A drop sensor at the rear of a robot vacuum looks at the floor with infrared light, through two chambers that need closing against damp lint from a wiping cloth just ahead. With the ledge at the bottom of a chamber as zero, the chamber measures 10.8 × 7.1 mm there, with corners of 0.5 mm radius, and widens slightly to its open top, 9 mm up, from where the pane goes in; the opening inside the ledge is 9.8 × 6.1 mm. The panes should pass infrared and keep out daylight, carry no load, and are needed at 120,000 a year.

Sheet does this job without a mould. The pane is die-cut from dark polycarbonate that passes infrared and stops visible light, and the sheet's own faces stay clear enough to look through.

At 10.65 × 6.95 mm it drops down the chamber with nearly 0.1 mm of room at each side. It overlaps the ledge by a little over 0.4 mm all round, enough for a line of glue outside the light's path. The corners have a radius of 0.6 mm to follow the chamber's.

It is 1 mm thick, stiff enough to be handled and pressed down on its ledge. Both faces are alike, so it can go in either way up.

CAD program (CadQuery, mm):

```python
"""Sensor pane. A dark pane that passes infrared; two of them shut the rear sensor, which trails the damp pad."""

import cadquery as cq

CHAMBER_L = 11
CHAMBER_W = 7.3
PANE_T = 1

pane = (
    cq.Workplane("XY")
    .box(CHAMBER_L - 0.35, CHAMBER_W - 0.35, PANE_T, centered=(True, True, False))
    .edges("|Z")
    .fillet(0.6)
)

result = pane
```
